- It carries the upper run of a moving cable carrier beside a machine's track, and keeps it from wandering sideways.
- The carrier is 130 mm wide and 56 mm high. Its middle line is the datum.
- Two troughs lie end to end on three level arms at 1,750 mm pitch. Each arm is 80 mm wide and reaches 252 mm from the datum toward the rail and 158 mm away from it.
- Each arm has M6 threads 30 mm either side of the datum line, 20 mm before and behind the arm's own middle. Each trough uses the nearer pair.
- Load: about 100 N of carrier, hoses and cables, sliding along it.
- Dust and damp; the sliding would rub paint off.
- Yearly need: 120.

Sliding links would wear through paint, so the trough is galvanised sheet, laser-cut and folded into a U.

- **Length:** 1,748 mm, which leaves a 2 mm seam to the next trough on the shared arm.
- **Width:** 180 mm outside and 176 mm inside, so the 130 mm carrier has play on both sides. The U lies 77 mm to the rail side of the datum and 103 mm to the other.
- **Sides:** 100 mm high, well above the 56 mm carrier, so a link that lands askew is still caught.
- **Thickness:** 2 mm. Over 1.71 m between screws, 100 N gives 21 N m. The folded sides make the section deep enough to keep the stress near 2 MPa.
- **Holes:** four of 6.6 mm, over the arms' threads.

The model, in build123d:

```python
"""Glide trough.

The origin lies at the rail's middle, level with the trough's underside and midway along it. x points away from the rail; the carrier's middle line lies at x = 312.
"""

from build123d import *

UP = (0, 0, 1)
CLEAR = {3: 3.4, 4: 4.5, 5: 5.5, 6: 6.6, 8: 9, 10: 11, 12: 13.5, 16: 17.5}  # clearance holes
TROUGH_X = (235, 415)
TROUGH_T = 2
GLIDE_L = 1750
GLIDE_H = 100
GLIDE_INSET = 20
CHAIN_X, CHAIN_SCREW = 312, 30  # the carrier's middle, and the trough's screws to either side of it
SEAM = 2


def at(point, way=UP):
    """A place whose z points along way."""
    return Plane(origin=point, z_dir=way).location


def both(half):
    return (-half, half)


def boss(d, points, way, length, mode=Mode.ADD):
    with Locations(*[at(p, way) for p in points]):
        Cylinder(d / 2, length, align=(Align.CENTER, Align.CENTER, Align.MIN), mode=mode)


def hole(d, points, way, depth):
    boss(d, points, way, depth, Mode.SUBTRACT)


def round_corners(sketch, points, radius):
    fillet([sketch.vertices().sort_by_distance((*p, 0))[0] for p in points], radius)


def folded(line, t, r):
    """The section of a bent sheet: one face follows line, the thickness lies to its left; r is the inside radius."""
    points = [Vector(p) for p in line]
    lefts = [Vector(UP).cross((b - a).normalized()) for a, b in zip(points, points[1:])]
    mitres = [lefts[0], *[(a + b) / (1 + a.dot(b)) for a, b in zip(lefts, lefts[1:])], lefts[-1]]
    other = [tuple(p + m * t)[:2] for p, m in zip(points, mitres)]
    with BuildSketch() as section:
        Polygon(*line, *other[::-1], align=None)
        for k in range(1, len(line) - 1):
            inner, outer = (other[k], line[k]) if lefts[k - 1].cross(lefts[k]).Z > 0 else (line[k], other[k])
            round_corners(section, [inner], r)
            round_corners(section, [outer], r + t)
    return section.sketch


def trough_holes(y):
    return [(CHAIN_X + x, v) for x in both(CHAIN_SCREW) for v in both(y)]


length = GLIDE_L - SEAM
height = GLIDE_H
screw_y = GLIDE_L / 2 - GLIDE_INSET

left, right = TROUGH_X
with BuildPart() as part:
    with BuildSketch(Plane.XZ):
        add(folded([(left, height), (left, 0), (right, 0), (right, height)], TROUGH_T, TROUGH_T))
    extrude(amount=length / 2, both=True)
    hole(CLEAR[6], [(x, y, 0) for x, y in trough_holes(screw_y)], UP, TROUGH_T)

result = part.part
```
